Between the shoulder of a winch's crank shaft and the crank arm there is a gap of 5 mm to fill with a piece that turns with them. The shaft is 15.9 mm in diameter with two flats 10 mm apart, so the shoulder is only the two segments left outside the flats; the arm is 22 mm wide there and lies flat on the piece. An M12 nut clamps the stack with about 8.3 kN, and a 200 N push on the grip, 88 mm further out than the shoulder, tries to tilt it. Outdoors, 50,000 a year.

What matters here is the pressure on the two small segments. Together they offer about 48 mm², so the nut's 8.3 kN gives 174 MPa. The tilting moment, 200 N × 88 mm = 17.6 N m over about 12.4 mm, adds some 60 MPa on one side. S355 takes the total of about 235 MPa; soft sheet could sink in and let the nut go slack.

The plate is blanked from 5 mm stock in one stroke, then tumbled and zinc plated. Its hole repeats the shaft's section with 0.25 mm of play, so it cannot turn on the shaft.

At 22 mm it is as wide as the arm, and leaves 5.9 mm of metal beside each flat. The length is 34 mm, with corners rounded at 3 mm.

The model, in FreeCAD:

```python
"""Backing plate."""

import FreeCAD as App
import Part
from FreeCAD import Vector

NEAR_BORE = 16
RUN_PLAY = 0.1
NEAR_JOURNAL = NEAR_BORE - RUN_PLAY
KEY_PLAY = 0.25
FLATS_AF = 10
ARM_W = 22
BACKING_L, BACKING_T, BACKING_R = 34, 5, 3


def keyhole():
    """The double-flat hole that fits the shaft's end."""
    width = FLATS_AF + KEY_PLAY
    flats = Part.makeBox(2 * NEAR_BORE, width, BACKING_T, Vector(-NEAR_BORE, -width / 2, 0))
    return Part.makeCylinder((NEAR_JOURNAL + KEY_PLAY) / 2, BACKING_T).common(flats)


plate = Part.makeBox(BACKING_L, ARM_W, BACKING_T, Vector(-BACKING_L / 2, -ARM_W / 2, 0))
upright = [
    e for e in plate.Edges
    if abs(e.Vertexes[0].Z - e.Vertexes[1].Z) > BACKING_T / 2
]
plate = plate.makeFillet(BACKING_R, upright)
plate = plate.cut(keyhole()).removeSplitter()

result = plate
Part.show(result)
```
